- Drives a pool robot's tracks: it sits on a sealed drive shaft, which runs in its own two bearings and is driven by the gearmotor, and turns the internal gear of a front wheel.
- Datum: inner face of that wheel; outward positive, mm.
- Internal gear: acetal, 52 teeth, module 2, 20°, from 0 to +16, where the wheel's web closes it. Axes 38 apart.
- Shaft: stainless, 8 across with two flats 6 apart, from −4.4 to its end at +9; M4 thread in the end.
- The seal housing round the shaft ends at −5.
- Torque 1.2 N·m, 2 N·m at peak; 100 rpm, reversing often.
- Runs in pool water without grease, with some sand.
- 30,000 a year.

Axes 38 mm apart at module 2 leave 52 − 38 = 14 teeth. At peak torque they carry 2/0.014 = 143 N. With a 12 mm face and a form factor of 0.28, that is about 21 MPa at the root, which moulded acetal stands, and it needs no grease in water.

The shaft ends under the teeth, and the fit should be there too. The bore needs draft anyway, so I let it narrow outward: it is loose at the hub's mouth, and 0.04 mm tighter than the shaft at the shaft's end. The gear therefore sits firm where the load acts and still starts easily on the flats.

A 2.5 mm web bears on the shaft's end, and an M4 screw holds it. The head lies partly in a recess and ends at about +14.6, clear of the wheel's web.

Pockets between hub and teeth, with seven ribs, keep the walls even, so that the teeth don't sink out of shape.

CAD program (build123d, mm):

```python
"""Pinion. The shaft reaches under the middle of its teeth, where the bore with its two flats grips it."""

from math import acos, cos, degrees, pi, radians, sin, tan
from build123d import *

DRAFT = 0.6
WALL = 2.5
TRACK_Y = 168
MODULE = 2
PINION_TEETH = 14
GEAR_W = 12
NECK_END = 163
SHAFT_D = 8
SHAFT_FLAT = 3


def box(x0, x1, y0, y1, r=0):
    """The corners of a rectangle."""
    return [(x0, y0, r), (x1, y0, r), (x1, y1, r), (x0, y1, r)]


def polar(r, angle, about=(0, 0)):
    return about[0] + r * cos(radians(angle)), about[1] + r * sin(radians(angle))


def grown(corners, by):
    """Corners (x, y, radius) moved outward: each with its point, the ways in and out, and its new radius."""
    points = [Vector(c[0], c[1]) for c in corners]
    hand = 1 if sum(a.cross(b).Z for a, b in zip(points, points[1:] + points[:1])) > 0 else -1
    out = []
    for k, (p, c) in enumerate(zip(points, corners)):
        a, b = (p - points[k - 1]).normalized(), (points[(k + 1) % len(points)] - p).normalized()
        normal = Vector(a.Y + b.Y, -a.X - b.X) * (hand / (1 + a.dot(b)))
        r = c[2] if len(c) > 2 else 0
        out.append((p + normal * by, a, b, r and max(r + by * (1 if hand * a.cross(b).Z > 0 else -1), 0.2)))
    return out


def outline(corners, z=0, grow=0):
    """A closed line of straights and corner arcs."""
    ends, edges = [], []
    for p, a, b, r in grown(corners, grow):
        half, p = acos(max(-1, min(1, a.dot(b)))) / 2, p + Vector(0, 0, z)
        ends.append((p - a * (r * tan(half)), p + (b - a).normalized() * (r / cos(half) - r), p + b * (r * tan(half)), r) if r else (p, p, p, 0))
    for (start, middle, end, r), following in zip(ends, ends[1:] + ends[:1]):
        edges += ([Edge.make_three_point_arc(start, middle, end)] if r else []) + [Edge.make_line(end, following[0])]
    return Wire(edges)


def between(wires, at=Plane.XY):
    """A solid ruled through outlines."""
    return Solid.make_loft([at.location * w for w in wires], ruled=True)


def prism(corners, z0, z1, draft=DRAFT, at=Plane.XY, grow=0):
    """An extrusion from z0 that narrows toward z1."""
    if not draft:
        return Solid.extrude(Face(at.location * outline(corners, z0, grow)), at.z_dir * (z1 - z0))
    return between([outline(corners, z0, grow), outline(corners, z1, grow - abs(z1 - z0) * tan(radians(draft)))], at)


def turned(profile, xy=(0, 0), at=Plane.XY):
    """A profile (radius, height) revolved about the z of a plane."""
    return at.location * Pos(*xy) * Solid.revolve(Face(Plane.XZ.location * outline(profile)), 360, Axis.Z)


def peg(d, z0, z1, draft=DRAFT, xy=(0, 0), at=Plane.XY):
    """A round pin or hole, d across at z0, that narrows toward z1."""
    return turned([(0, z0), (d / 2, z0), (d / 2 - abs(z1 - z0) * tan(radians(draft)), z1), (0, z1)], xy, at)


def around(solid, count, start=0):
    return [solid.rotate(Axis.Z, start + 360 * k / count) for k in range(count)]


def cut(*solids):
    add(list(solids), mode=Mode.SUBTRACT)


def common(a, b):
    found = a.intersect(b).solids()
    return found[0] if len(found) == 1 else Compound(found)


def gear_outline(count, tip, root, fat, z, grow=0):
    """Involute teeth of 20 degrees, the first along x; tip and root in modules from the pitch circle."""
    pitch = MODULE * count / 2
    base, top, bottom = pitch * cos(radians(20)), pitch + tip * MODULE + grow, pitch - root * MODULE + grow
    roll = lambda r: tan(acos(min(base / r, 1))) - acos(min(base / r, 1))
    half = lambda r: degrees(pi / 2 / count + (fat / 2 + grow) / pitch + roll(pitch) - roll(r))
    start, edges = max(base, bottom), []
    for k in range(count):
        spot = lambda r, way, step=0: (*polar(r, 360 * (k + step) / count + way * half(r)), z)
        for way in (-1, 1):
            edges.append(Edge.make_three_point_arc(*[spot(r, way) for r in (start, (start + top) / 2, top)]))
            edges += [Edge.make_line(spot(bottom, way), spot(start, way))] if bottom < start else []
        edges += [Edge.make_line(spot(top, -1), spot(top, 1)), Edge.make_line(spot(bottom, 1), spot(bottom, -1, 1))]
    return Wire(edges)


def spur(count, z0, z1):
    less = abs(z1 - z0) * tan(radians(DRAFT))
    return between([gear_outline(count, 1, 1.15, 0, z0), gear_outline(count, 1, 1.15, 0, z1, -less)])


def flatted(d, z0, z1, flat=SHAFT_FLAT, draft=0):
    """A round with one flat, which faces +x; with a draft it widens from z0."""
    return peg(d, z0, z1, -draft).cut(prism(box(flat + (d - SHAFT_D) / 2, 20, -20, 20), z0, z1, draft))


PINION_HUB, SHAFT_END = NECK_END + 1, 177

start, seat, face = PINION_HUB - TRACK_Y, SHAFT_END - TRACK_Y, 1 + GEAR_W
bore = flatted(SHAFT_D - 0.04, seat, start, draft=0.55)
with BuildPart() as pinion:
    add([spur(PINION_TEETH, 1, face), turned([(0, start), (7.3, start), (7.5, 2), (0, 2)])])
    cut(turned([(7.3, 4), (9.1, 4), (9.3, face), (7.1, face)]).cut(*around(prism(box(6, 12, -0.8, 0.8), 4, face, DRAFT), 7)))
    cut(peg(10, face, seat + WALL, 1), common(bore, bore.rotate(Axis.Z, 180)), peg(4.3, face, start, 0), turned([(0, start), (4.5, start), (3, start + 1.5), (0, start + 1.5)]))

result = pinion.part
```
